Background: the motor that turns a welding robot's base stands beside the axis and drives a large gear wheel, followed by a 36.75:1 reducer. The part wanted is the gear on the motor's shaft.

Measured from the shaft's shoulder towards its end:
- Shaft 24 mm across, 32 mm long, with an 8 mm key. An M6 screw in its end, with a 36 mm washer, clamps the gear against the shoulder.
- Wheel: module 1.5, 121 teeth, 20° pressure angle, teeth thinned by 0.08 mm, lying from 19 to 33 mm. Centre distance 118.5 mm.
- The gear goes in on the motor, through a 68 mm bore.
- Peak torque 16 N m, both ways; 3,900 rpm at full axis speed.
- Runs in grease for the robot's life.
- Yearly need: 800.

Centre distance and wheel leave one tooth count: 2 × 118.5/1.5 − 121 = 37. The tip circle is then 58.5 mm, which passes the 68 mm bore.

At peak the teeth carry 16/0.02775 = 577 N. Bending is small; what counts is flank wear over years of reversing. I therefore hob the teeth in 16MnCr5 and case-harden them, then grind the bore so that the gear runs true on the shaft.

The toothed part is 15 mm wide against the wheel's 14, so the wheel's whole face stays in mesh. A 42 mm hub carries on to the shaft's shoulder. The gear is 33 mm long in all, 1 mm past the shaft's end, so the washer clamps the gear and not the shaft.

The keyway is broached right through. Its top lies 15.3 mm from the centre, which leaves 5.7 mm of hub above it. The teeth are thinned by 0.08 mm like the wheel's. The reducer behind divides that play by 36.75.

CAD program (FreeCAD, mm):

```python
"""J1 pinion. The shaft's shoulder lies at z = 192, and the shaft points down from there: the gear's toothed end is at z = 159."""

import math
import FreeCAD as App
import Part
from FreeCAD import Vector


def polar(radius, angle):
    return radius * math.cos(math.radians(angle)), radius * math.sin(math.radians(angle))


def closed(turns):
    """Joins three-point arcs by straight lines."""
    edges = []
    for turn, following in zip(turns, turns[1:] + turns[:1]):
        edges.append(Part.Arc(*turn).toShape())
        edges.append(Part.LineSegment(turn[-1], following[0]).toShape())
    return Part.Face(Part.Wire(edges))


SHAFT, KEY = 24, 8
J1_MODULE = 1.5
J1_PINION_TEETH = 37
THINNING = 0.08  # of the teeth of a gear that runs ahead of a reducer


def toothed(module, teeth, backlash=THINNING, angle=math.radians(20)):
    """The outline of an involute spur gear, with a tooth on +x."""
    pitch, turns = module * teeth / 2, []
    base = pitch * math.cos(angle)

    def half(r):
        a = math.acos(min(base / r, 1))
        return math.degrees((math.pi * module / 2 - backlash) / (2 * pitch) + math.tan(angle) - angle - math.tan(a) + a)
    radii = pitch - 1.25 * module, pitch, pitch + module + 0.2
    for k in range(teeth):
        turns += [[Vector(*polar(r, 360 * k / teeth + way * half(r)), 0) for r in radii[::-way]] for way in (-1, 1)]
    return closed(turns)


def turned(outer, hub, bore, bottom, step, top, chamfer=0.5):
    """A round piece with a hub and a bore, its outer corners chamfered."""
    c = chamfer
    profile = [
        (outer / 2 - c, bottom), (outer / 2, bottom + c),
        (outer / 2, step - c), (outer / 2 - c, step),
        (hub / 2, step),
        (hub / 2, top - c), (hub / 2 - c, top),
        (bore / 2 + c, top), (bore / 2, top - c),
        (bore / 2, bottom + c), (bore / 2 + c, bottom),
    ]
    points = [Vector(r, 0, z) for r, z in profile]
    face = Part.Face(Part.makePolygon(points + points[:1]))
    return face.revolve(Vector(0, 0, 0), Vector(0, 0, 1), 360)


J1_TEETH = (159, 173)

pinion = turned(J1_MODULE * (J1_PINION_TEETH + 2), 42, SHAFT, J1_TEETH[0], J1_TEETH[1] + 1, 192)
# the seam of the turned faces lies in a gap between teeth, and within the keyway
pinion.rotate(Vector(0, 0, 0), Vector(0, 0, 1), 180 / J1_PINION_TEETH)

gear = toothed(J1_MODULE, J1_PINION_TEETH)
gear.translate(Vector(0, 0, 150))
pinion = pinion.common(gear.extrude(Vector(0, 0, 50)))

keyway_top = round(SHAFT / 2 + 0.4 * KEY + 0.1, 1)
keyway = Part.makeBox(keyway_top, KEY, 50, Vector(0, -KEY / 2, 150))
pinion = pinion.cut(keyway)

result = pinion.removeSplitter()
Part.show(result)
```
